This is the upper-arm link of a robot, between shoulder and elbow. It houses the elbow's drive.

Distances run from the elbow axis toward the shoulder.

- Gear case inside: Ø64.77 mm, its upper face at 152, put in from the elbow's end. It has two M5 threads in the rear, at 52 and 120, and a 5 mm dowel at 86.
- Gearmotor above it: 58.9 mm across corners.
- Shoulder fitting: Ø63.25 mm plug from 304 to 344, with six M5 threads at 314 and 334, at the front, the rear and the right side seen from the front.
- Two bearing caps on the elbow axis, Ø35 mm, seated 35.5 mm each side of the middle; pilots Ø18 mm, four M3 screws on a 29.5 mm circle.
- The forearm, Ø57.15 mm, turns between the caps and folds forward to 121°.
- A sensor on a 38 mm wide seat leans out of the front, up to 107.
- A pad on the front is held by two M4 screws, 25 mm apart, at 133.
- Peak bending 90 N m. Handled by students indoors. Two a year.

The link must be stiff, hollow and open at the elbow. Drawn 6061-T6 tube gives the first two from stock; milling opens the end.

I take Ø76.2 × 6.35 mm, 362 mm long. Bending is no concern: 90 N m over a section modulus of 22,500 mm³ is 4 MPa in the full tube, and about 13 MPa beside the window, where some 7,000 mm³ remain. The wall is set by the joints. It sinks the M5 heads, and it leaves 3.1 mm under each cap's flat at the axis. Half the wall would leave 0.6 mm before boring, and nothing after it.

The lower end is bored to Ø64.8 up to 152 mm. The case is centred there and stands on the shoulder. The ears, cap seats and window are milled from that same bore, so the elbow axis stays square to the drive.

The window is 58.4 mm wide for the folding forearm, then 44 mm for the sensor. The rims at the shoulder end are chamfered by 0.4 mm. The mill leaves the edges of the ears and the window sharp, as keen as 40° beside the forearm, and hands meet them. So they are broken by 0.4 mm too, inside and outside, with file and scraper before the case goes in. This is hand work, and not in the model, because the ears' front faces run out from 4.4 mm wide to nothing against the window, which leaves a chamfer of even width no room.

The model, in CadQuery:

```python
"""Upper tube."""

import cadquery as cq

CLEAR = {2: 2.4, 2.5: 2.9, 3: 3.4, 4: 4.5, 5: 5.5, 6: 6.6}
SINK = 2.24  # ISO 10642 head, in diameters
EDGE_BREAK = 0.4  # on the pieces that are too large for the tumbler
SNUG = 0.01
UPPER_D, UPPER_WALL, UPPER_END, EAR_R = 76.2, 6.35, 344, 18
UPPER_BORE = UPPER_D - 2 * UPPER_WALL
FORK_W, FORK_TOP, WINDOW_W, WINDOW_TOP = 58.4, 88, 44, 114
KNUCKLE_SCREW_Z = (314, 334)
CAP_X = 35.5
CAP_PCD = 29.5
CAP_PILOT = 18
SPOT_FACE_D = 38
CASE_TOP = 152
CASE_SCREW_Z = (52, 120)
CASE_BORE = 64.8
CASE_DOWEL_Z = 86
PAD_Z = 133
PAD_SCREW_X = 12.5
X, Y, Z = cq.Vector(1, 0, 0), cq.Vector(0, 1, 0), cq.Vector(0, 0, 1)


def facing(out, distance):
    """A workplane square to out, at a distance from the tube's axis; its x runs along the tube."""
    return cq.Workplane(cq.Plane(origin=out * distance, xDir=Z, normal=out))


def countersink(body, out, heights, m, depth, sunk=0):
    """In a round wall the head's seat lies sunk below the crown."""
    return (
        body.copyWorkplane(facing(out, (UPPER_D - 0.9) / 2 + sunk))
        .pushPoints([(z, 0) for z in heights])
        .cskHole(CLEAR[m], SINK * m + 2 * sunk, 90, depth + sunk)
    )


def upper_ear_cut():
    """What is cut from the tube's end, seen along the elbow, to leave two round ears."""
    return (
        cq.Workplane("YZ", origin=(-UPPER_D, 0, 0))
        .moveTo(-EAR_R, 0)
        .threePointArc((0, -EAR_R), (EAR_R, 0))
        .lineTo(EAR_R, 14)
        .lineTo(48, 44)
        .lineTo(60, 44)
        .lineTo(60, -50)
        .lineTo(-60, -50)
        .lineTo(-60, 84)
        .lineTo(-48, 84)
        .lineTo(-24, 60)
        .close()
        .extrude(2 * UPPER_D)
        .edges(cq.selectors.NearestToPointSelector((0, -24, 60)))
        .fillet(10)
        .edges(cq.selectors.NearestToPointSelector((0, EAR_R, 14)))
        .fillet(10)
    )


def upper_window():
    a, b = FORK_W / 2, WINDOW_W / 2
    window = (
        cq.Workplane("XZ")
        .polyline([(-a, -50), (a, -50), (a, FORK_TOP), (b, FORK_TOP + 12), (b, WINDOW_TOP), (-b, WINDOW_TOP), (-b, FORK_TOP + 12), (-a, FORK_TOP)])
        .close()
        .extrude(UPPER_D)
    )
    for z, r in ((FORK_TOP, 12), (FORK_TOP + 12, 6), (WINDOW_TOP, 8)):
        window = window.edges("|Y").filter(lambda e: abs(e.Center().z - z) < 0.01).fillet(r)
    return window


start = -EAR_R - 1
p = (
    cq.Workplane("XY", origin=(0, 0, start))
    .circle(UPPER_D / 2)
    .circle(UPPER_BORE / 2)
    .extrude(UPPER_END - start)
    .faces(">Z")
    .edges()
    .chamfer(EDGE_BREAK)
)
p = p.cut(cq.Workplane("XY", origin=(0, 0, start)).circle(CASE_BORE / 2).extrude(CASE_TOP - start))
p = p.cut(upper_ear_cut())
p = p.cut(upper_window())
# the edges of ears and window are broken by EDGE_BREAK too, inside and outside, with file and scraper

for out in (X, -X):
    p = p.cut(facing(out, CAP_X).circle(SPOT_FACE_D / 2).extrude(5))
    # a seat with its lead-in
    p = (
        p.copyWorkplane(facing(out, CAP_X))
        .pushPoints([(0, 0)])
        .cskHole(CAP_PILOT + SNUG, CAP_PILOT + SNUG + 2 * 0.3, 90, 8)
    )
    p = p.copyWorkplane(facing(out, CAP_X)).polarArray(CAP_PCD / 2, 45, 360, 4).hole(3, 8)

for out, heights in ((X, KNUCKLE_SCREW_Z), (Y, KNUCKLE_SCREW_Z + CASE_SCREW_Z), (-Y, KNUCKLE_SCREW_Z)):
    p = countersink(p, out, heights, 5, 8, sunk=0.6)

case_dowel = cq.Workplane("XZ").center(0, CASE_DOWEL_Z).circle((5 + SNUG) / 2).extrude(-UPPER_D)
pad_screws = (
    cq.Workplane("XZ")
    .pushPoints([(side * PAD_SCREW_X, PAD_Z) for side in (-1, 1)])
    .circle(CLEAR[4] / 2)
    .extrude(UPPER_D)
)
p = p.cut(case_dowel).cut(pad_screws)

result = p
```
